On the right arm of a toy robot that folds into a car, one piece must hold the front wheel and the door and keep both nearly upright while the arm swings 35°. It hangs under the arm's link on a 1.8 mm shoulder rivet that leaves 4.75 mm between link and rivet head. Places are from the rivet's axis and the link's underside, in the car. A strut 2.5 mm below the link carries a 2.4 mm peg, which starts 20.9 mm behind and 2.8 mm inboard and, seen from this piece, ends 16.1 mm behind and 4.3 mm inboard. The strut turns on a 4 mm boss that rises from it to the link and, seen from this piece, goes from 8.9 mm behind and 3.3 mm inboard to 4.8 mm behind and 8.2 mm inboard. The wheel's inner face is 6.6 mm outboard, its centre 7.1 mm ahead and 14.25 mm below; its 4.2 mm bore runs from 7.2 to 10.4 mm outboard, and a washer-head screw keeps it on. The door needs a seat from 12.2 to 21.8 mm behind, about 4 mm below the link, reaching 9.4 mm outboard. Wheel and door weigh under 6 g. We need 200,000 a year.

Two planes meet here: the arm's links lie flat, and the wheel stands upright. I make the carrier an angle in ABS, to which an ABS door can be cemented. A 2.2 mm plate runs between link and strut with 0.15 mm on each side, and a 1.8 mm web drops from it to the wheel.

The rivet's hole is lengthened by a boss to 4.55 mm, so with 0.12 mm of play the carrier droops by no more than about 1.6° on it. The peg runs in a slanting slot, which lets the carrier turn only about 5° while the link turns 35°.

The wheel runs on a moulded 4 mm stub with a collar and a cored hole for the screw, and a slide forms both. A flat tongue, 9.6 mm long and 2.2 mm thick, carries the door. The web narrows to about 5 mm above the stub. That is enough for the weight, but it is the first place to give in a fall on the wheel.

The part in FreeCAD (millimetres):

```python
"""Right carrier, where it lies in the car: x = 0 on the car's middle plane, nose toward -y, floor at z = 0.

The left one is drawn and then mirrored, so the rivet's axis ends up at x = -22, y = -39.2; the link's underside is at z = 27.65.
"""

import math

import FreeCAD as App
import Part
from FreeCAD import Vector

rib_draft = 0.7
snug = 0.12  # the play of the rivet in its hole and of the peg in its slot
lead_in = 0.3  # chamfer at the mouth of a bore and on the point of a pin
rivet_d = 1.8
washer_screw_length = 5
pilot_d = 1.7
front_hub = (-46.3, 13.4)
stub_d, stub_x, stub_collar = 4, 32.6, (5.6, 29)  # the moulded axle of a wheel, its end, and the diameter and face of its collar
elbow_pivot = (22, -39.2)
wrist_pin = (19.2, -18.3)
wrist_slot_end, wrist_d, arm_stud = (17.5, -23.7), 2.4, (23.9, -27.6)
arm_t = 2.2
arm_gap = 0.15
arm_boss_d = 4
mast_z = 30
carrier_z, strut_z = (mast_z - k * (arm_t + arm_gap) for k in (2, 3))
door_tongue, tongue_z = (-27, -17.4, 31.4), 22.3  # from y, to y, out to x
X, Z = Vector(1, 0, 0), Vector(0, 0, 1)


def polygon(points):
    return Part.makePolygon(points + [points[0]])


def box(x0, x1, y0, y1, z):
    return polygon([Vector(x0, y0, z), Vector(x1, y0, z), Vector(x1, y1, z), Vector(x0, y1, z)])


def post(at, d, start, end, lean=0, along=Z):
    """A round boss or hole from start to end; it narrows toward the end by the draft angle lean."""
    height = abs(end - start)
    base = Vector(start, at[0], at[1]) if along == X else Vector(at[0], at[1], start)
    direction = along * (end - start)
    if lean:
        tip = d / 2 - height * math.tan(math.radians(lean))
        return Part.makeCone(d / 2, tip, height, base, direction)
    return Part.makeCylinder(d / 2, height, base, direction)


def tapered(start, start_d, end, end_d):
    """A link as thick as the carrier whose edges run from eye to eye."""
    a, b = Vector(start[0], start[1], carrier_z), Vector(end[0], end[1], carrier_z)
    heading = math.atan2(b.y - a.y, b.x - a.x)
    spread = math.acos((start_d - end_d) / 2 / (b - a).Length)

    def rim(centre, d, angle):
        return centre + Vector(math.cos(angle), math.sin(angle), 0) * (d / 2)

    a_left, a_right = rim(a, start_d, heading + spread), rim(a, start_d, heading - spread)
    b_left, b_right = rim(b, end_d, heading + spread), rim(b, end_d, heading - spread)
    outline = Part.Wire([
        Part.LineSegment(a_left, b_left).toShape(),
        Part.Arc(b_left, rim(b, end_d, heading), b_right).toShape(),
        Part.LineSegment(b_right, a_right).toShape(),
        Part.Arc(a_right, rim(a, start_d, heading + math.pi), a_left).toShape(),
    ])
    return Part.Face(outline).extrude(Vector(0, 0, arm_t))


def leaning(profile, across, foot, top):
    """A web with a side profile (y, z) that leans inward as it rises: the core forms its inner face, the cavity the outer."""
    (inner, outer), shift = across, (top - foot) * math.tan(math.radians(rib_draft))
    section = [(inner, foot), (outer, foot), (outer - shift, top), (inner - shift, top)]
    slab = Part.Face(polygon([Vector(x, -120, z) for x, z in section])).extrude(Vector(0, 240, 0))
    side = Part.Face(polygon([Vector(inner - 1, y, z) for y, z in profile])).extrude(Vector(outer - inner + 2, 0, 0))
    return slab.common(side)


carrier_top = carrier_z + arm_t
carrier_web = [(-48.6, 8.8), (-40.6, 8.8), (-36, 18.6), (-29, tongue_z), (-15.8, tongue_z), (-16.1, carrier_top), (-32, carrier_top), (-44, 19.5), (-48.6, 18),
    (-50.6, 16.2), (-51.2, 13.4), (-50.6, 10.6)]
web_x = (26.5, 28.3)
stud_recess = (4.4, 0.5)

start, end, reach = door_tongue
stud_x, stud_y = arm_stud
plan = [(16, -15.6), (24, -15.6), (27.4, -16.6), (27.4, -31.6), (26.6, -35), (23, -35.4), (22.4, -31.6), (20.4, -27.6), (16, -26.8), (14.2, -24.6), (14.3, -18)]

carrier = Part.Face(polygon([Vector(x, y, carrier_z) for x, y in plan])).extrude(Vector(0, 0, arm_t))
carrier = carrier.fuse(tapered((stud_x + 0.6, stud_y), 5.4, elbow_pivot, 5.8)).removeSplitter()

carrier = carrier.cut(post(arm_stud, stud_recess[0], carrier_z, carrier_z + stud_recess[1]))
stud = post(arm_stud, 3.2, carrier_z + stud_recess[1], carrier_z - 1.2, 5)
stud = stud.cut(Part.makeBox(0.8, 4, stud_recess[1] - 0.5 + 1.2, Vector(stud_x - 0.4, stud_y - 2, carrier_z - 1.2)))
carrier = carrier.fuse(stud).removeSplitter()

carrier = carrier.fuse(leaning(carrier_web, web_x, 8, 30)).removeSplitter()
root = web_x[1] - 1
carrier = carrier.fuse(Part.makeBox(reach - root, end - start, arm_t, Vector(root, start, tongue_z))).removeSplitter()

# The moulded axle of a wheel, with the pilot for the screw that keeps it
collar_d, collar_x = stub_collar
carrier = carrier.fuse(post(front_hub, collar_d, root, collar_x, along=X)).removeSplitter()
carrier = carrier.fuse(post(front_hub, stub_d, collar_x, stub_x - lead_in, along=X)).removeSplitter()
carrier = carrier.fuse(post(front_hub, stub_d, stub_x - lead_in, stub_x, 45, X)).removeSplitter()
carrier = carrier.cut(post(front_hub, pilot_d, stub_x, stub_x - washer_screw_length - 0.5, rib_draft, X))

inset = (16 - 8.8) * math.tan(math.radians(rib_draft))
for y in (-50, -44.4):
    mouth = box(25, 27.3, y, y + 1.8, 8.8)
    floor = box(25 + inset, 27.3 - inset, y + inset, y + 1.8 - inset, 16)
    carrier = carrier.cut(Part.makeLoft([mouth, floor], True, True))

carrier = carrier.fuse(post(elbow_pivot, arm_boss_d, carrier_z, strut_z)).removeSplitter()
bore_d = rivet_d + snug
carrier = carrier.cut(post(elbow_pivot, bore_d, strut_z, carrier_top))
carrier = carrier.cut(post(elbow_pivot, bore_d + 2 * lead_in, strut_z, strut_z + lead_in, 45))
carrier = carrier.cut(tapered(wrist_pin, wrist_d + snug, wrist_slot_end, wrist_d + snug)).removeSplitter()

result = carrier.mirror(Vector(0, 0, 0), X)
Part.show(result)
```
